On a pipette's slider, this lever drives a spring clip over two jaws that grip a syringe piston. It may open only at the bottom of the stroke. Positions are from its hinge axis, lever shut; down is toward the foot.
- Hinge: 2 mm pin, 14.5 mm long, one end knurled up to 2.2 mm over 1.2 mm, through slider ears 10.3 mm wide. A spring washer on one side needs a face 5.4 mm off centre.
- Shut stop: slider walls 0.5 mm behind the axis, from 3.8 mm down, 5.65 to 7.45 mm off centre. It opens 83.5°.
- Clip: 12.1 mm across and 10 mm long, its back flat over the middle 6 mm, with a 2.4 mm hole, seated 3.4 mm in front and 17.5 mm down. It resists with 31 N.
- The cover, 4 to 6 mm in front, has a 10 mm slot. At the bottom of the stroke the slot is 15.6 mm wide from 4.7 mm above the axis down to the cover's end.
- Housing guides stand 2.2 mm behind the axis, 7.7 to 9.4 mm off centre. At the bottom of the stroke they end 4.9 mm above it.
- Thumb: 25 N at most. If left open, it must block a 30 N filling pull.
- 20,000 a year; ethanol wipes.

One moulding does two jobs here: it works the clip, and it locks itself by its own shape. I make it in nylon with 30% glass, stiff enough for a thumb lever and injection moulded at this volume.

Two D-shaped tails reach 9.15 mm off centre, over the guides. Shut, their flats lie 1.9 mm behind the axis and slide past the guides with 0.3 mm to spare, so the lever can turn only about 4°. Past the guides' ends, the tails' 4.7 mm radius swings free. Open, they stand 2.5 mm deep behind the guides' edge and bar the way back up.

The thumb presses about 33 mm from the axis, so the clip's 31 N takes 31 × 17.5/33 = 16 N. The finger lies outside the cover, joined by a neck 9.4 mm wide that runs in the 10 mm slot.

The cheeks stand 10.8 mm apart and 1.9 mm thick, with a bar between them that rests on the slider's walls. The pin is pressed in through a wider hole in one tail. Cores either side of the clip's screw hole thin the neck, which would sink if solid.

The model, in FreeCAD:

```python
"""Clamp lever."""

import FreeCAD as App
import Part
from FreeCAD import Vector
from math import radians, sqrt, tan

WIDTH = 33
RIB_DRAFT = 0.6
SMALL_PILOT = 1.8
SLOT_W = 10
PIN_D = 2
PRESS = 0.02
PIN_PASS = 2.25
SHOE_Z = 9.15
WEDGE_Y = 32
CLAMP_AT = (-3, 14.5)
CLAMP_W = 13
CLAMP_IN = 5.4
CLAMP_OUT = 7.3
CLAMP_EYE = 3
EAR_R = 3.5
YOKE_X, YOKE_Y = (-3.8, 0.5), (EAR_R + 0.3, 7.5)  # the bar between the clamp's cheeks, from its pin
TAIL_R, TAIL_FLAT = 4.8, 2  # shut, the clamp's tails slide on the shell's guides; they can turn only past the guides' ends, and then bar the way back
CLIP_AT = (-3.4, WEDGE_Y - CLAMP_AT[1])
CLAMP_FINGER = [(-6.3, 8.5), (-6.3, 21), (-10.3, 21.1), (-20.4, 34), (-23.3, 31.9), (-10, 8.5)]
CLAMP_NECK = [(YOKE_X[1], 5), (YOKE_X[1], 12.3), (CLIP_AT[0], 12.3), (CLIP_AT[0], 24.8), (-14.5, 25.7), (-9, 9), (YOKE_X[0], 9), (YOKE_X[0], 5)]


def ring(points, radii, inset, z):
    """A counterclockwise outline with rounded corners, moved in by the inset, at height z."""
    corners = []
    for i, (x, y) in enumerate(points):
        corner = Vector(x, y, z)
        before = (corner - Vector(*points[i - 1], z)).normalize()
        after = (Vector(*points[(i + 1) % len(points)], z) - corner).normalize()
        n1, n2 = Vector(-before.y, before.x, 0), Vector(-after.y, after.x, 0)
        miter = (n1 + n2) * (1 / (1 + n1.dot(n2)))
        if radii[i]:
            bend = radii[i] if before.cross(after).z > 0 else -radii[i]
            centre = corner + miter * bend
            reach = inset - bend
            corners.append([centre + n * reach for n in (n1, (n1 + n2).normalize(), n2)])
        else:
            corners.append([corner + miter * inset])
    edges = []
    for i, corner in enumerate(corners):
        if len(corner) == 3:
            edges.append(Part.Arc(*corner).toShape())
        edges.append(Part.LineSegment(corner[-1], corners[(i + 1) % len(corners)][0]).toShape())
    return Part.Wire(edges)


def prism(points, radii, height):
    """An outline in (x, y), drawn up from z = 0 and narrowing by the draft."""
    return Part.makeLoft([ring(points, radii, 0, 0), ring(points, radii, flare(height) / 2, height)], True, True)


def frustum(x0, x1, y0, y1, height, draft=RIB_DRAFT):
    """A rectangle, drawn up from z = 0 and narrowing by the draft."""
    inset = flare(height, draft) / 2
    wedge = Part.makeWedge(x0, 0, -y1, -y1 + inset, x0 + inset, x1, height, -y0, -y0 - inset, x1 - inset)
    return wedge.rotated(Vector(0, 0, 0), Vector(1, 0, 0), 90)


def block(x0, x1, y0, y1, width, draft=RIB_DRAFT):
    """A drafted rib or pocket, at full size at depth x0."""
    way = 1 if x1 > x0 else -1
    turn = App.Rotation(Vector(0, 1, 0), Vector(0, 0, way), Vector(way, 0, 0))
    rib = frustum(y0, y1, -width / 2, width / 2, abs(x1 - x0), draft)
    return rib.transformed(App.Placement(Vector(x0, 0, 0), turn).toMatrix())


def flare(depth, draft=RIB_DRAFT):
    """What a width gains over this depth by its draft."""
    return 2 * depth * tan(radians(draft))


def across(points, width):
    """A side outline in (x, y), drawn evenly across."""
    corners = [Vector(x, y, -width / 2) for x, y in points]
    return Part.Face(Part.makePolygon(corners + corners[:1])).extrude(Vector(0, 0, width))


def clamp_hollow():
    # The room between the clamp's cheeks with its lead-in, the cores in its neck, and the clip's screw hole
    core = across([(1, 9.8), (-8.7, 10), (-15.6, 22.8), (1, 23.1)], WIDTH)
    core = core.common(block(1, -20, 0, 30, 5.6))
    core = core.cut(block(-20, 1.5, CLIP_AT[1] - 2.6, CLIP_AT[1] + 2.6, CLAMP_W))
    room = block(6, -5, -7, YOKE_Y[0] + 0.1, 2 * CLAMP_IN + flare(5))
    lead_in = block(3.2, 0.5, -7, YOKE_Y[0], 2 * CLAMP_IN + 1.4, draft=15)
    screw = Part.makeCylinder((SMALL_PILOT + 0.1) / 2, 8 - CLIP_AT[0], Vector(1, CLIP_AT[1], 0), Vector(-1, 0, 0))
    return [room.fuse(lead_in), core, screw]


def make_clamp_lever():
    """About its pin: x runs to the back, y down toward the foot, z to the near side."""
    # One half, up from the middle plane
    finger = prism(CLAMP_FINGER, [0.9 if x < -9 else 0 for x, y in CLAMP_FINGER], CLAMP_W / 2)
    finger = finger.makeFillet(0.7, [e for e in finger.Edges if e.CenterOfMass.z > CLAMP_W / 2 - 0.01])

    # The neck's two inner corners start sharp and open into cones with the draft
    neck = prism(CLAMP_NECK, [0, 0, 0.002, 0, 0, 0, 0.002, 0], SLOT_W / 2 - 0.3)

    # yoke and eyes
    yoke = frustum(YOKE_X[0], YOKE_X[1], 0, YOKE_Y[1], CLAMP_OUT)
    eye = Part.makeCone(CLAMP_EYE, CLAMP_EYE - flare(CLAMP_OUT) / 2, CLAMP_OUT)
    eye = eye.rotated(Vector(0, 0, 0), Vector(0, 0, 1), 180)

    # tails
    tail = prism(
        [(TAIL_FLAT, 2), (-2, 3), (YOKE_X[0], 0), (YOKE_X[0], -TAIL_R - 1), (TAIL_FLAT, -TAIL_R - 1)],
        [0] * 5,
        SHOE_Z,
    )
    tail = tail.common(Part.makeCone(TAIL_R, TAIL_R - flare(SHOE_Z) / 2, SHOE_Z))

    half = finger.multiFuse([neck, yoke, eye, tail])
    clamp = half.fuse(half.mirror(Vector(0, 0, 0), Vector(0, 0, 1)))

    # On the near cheek, the inner corner between yoke and eye is rounded too
    z = 4
    corner = Vector(YOKE_X[1], sqrt(CLAMP_EYE**2 - YOKE_X[1] ** 2), z)
    inward = Vector(-corner.x, -corner.y, 0).normalize()
    web = Part.Face(Part.makePolygon([corner, corner + Vector(-1, 0, 0), corner + inward, corner]))
    web = web.extrude(Vector(0, 0, CLAMP_OUT - z))
    web = web.cut(Part.makeCone(flare(z) / 2, flare(CLAMP_OUT) / 2, CLAMP_OUT - z, corner))
    clamp = clamp.fuse(web).removeSplitter()

    clamp = clamp.cut(clamp_hollow())
    pin = Part.makeCylinder((PIN_D - PRESS) / 2, 2 * SHOE_Z + 2, Vector(0, 0, -SHOE_Z - 1))
    # the pin's knurl passes freely through the near tail
    knurl = Part.makeCylinder(PIN_PASS / 2, SHOE_Z - CLAMP_OUT + 1, Vector(0, 0, CLAMP_OUT))
    return clamp.cut(pin).cut(knurl).removeSplitter()


result = make_clamp_lever()
Part.show(result)
```
